Mains parts on a circuit board sit close above the earthed steel floor of their case. Design the insulation that lies between them.

Measure from the case's front left corner. The board covers x 5 to 135 and y 27 to 166 mm. Its underside is 4.2 mm above the floor, and lead ends hang 1.2 mm below it; the largest screw heads hang 2.4 mm.

Five standoffs of 4.3 mm diameter rise from the floor at (10, 32), (130, 32), (10, 161), (130, 161) and (92, 103). The floor is flat from x 1.4 to 138.6 and back to y 165.6, where a fold begins. Cable ties occupy the floor up to y 26.4.

The piece goes in before the board and should need no fixing of its own. Air inside gets hot, and the material must resist flame. 20,000 a year.

Lead ends come within 3 mm of earthed steel, and screw heads within 1.8 mm, so air alone isn't a barrier to rely on. A sheet of 0.5 mm flame-retardant polycarbonate film closes the gap and still leaves more than 1 mm under the screw heads.

It measures 131 x 138.9 mm. That is half a millimetre beyond the board at each side, while the rear edge stops at y 165.5, just before the fold. At the front it begins at y 26.6, behind the cable ties.

Five 4.6 mm holes drop over the 4.3 mm standoffs. They locate the film, and the board above keeps it in, so it needs no glue. The corners are rounded to 2 mm. It is die-cut in one stroke with a steel-rule die, which is a cheap tool for a flat shape.

The model, in CadQuery:

```python
"""Liner."""

import cadquery as cq

STANDOFF_D = 4.2
LINER, LINER_R, LINER_HOLE = 0.5, 2, STANDOFF_D + 0.4
LINER_X = (4.5, 135.5)
LINER_Y = (26.6, 165.5)
BOARD_SCREWS = [(x, y) for x in (10, 130) for y in (32, 161)] + [(92, 103)]

result = (
    cq.Workplane("XY")
    .center(sum(LINER_X) / 2, sum(LINER_Y) / 2)
    .rect(LINER_X[1] - LINER_X[0], LINER_Y[1] - LINER_Y[0])
    .extrude(LINER)
    .edges("|Z")
    .fillet(LINER_R)
    .cut(
        cq.Workplane("XY")
        .pushPoints(BOARD_SCREWS)
        .circle(LINER_HOLE / 2)
        .extrude(LINER)
    )
)
```
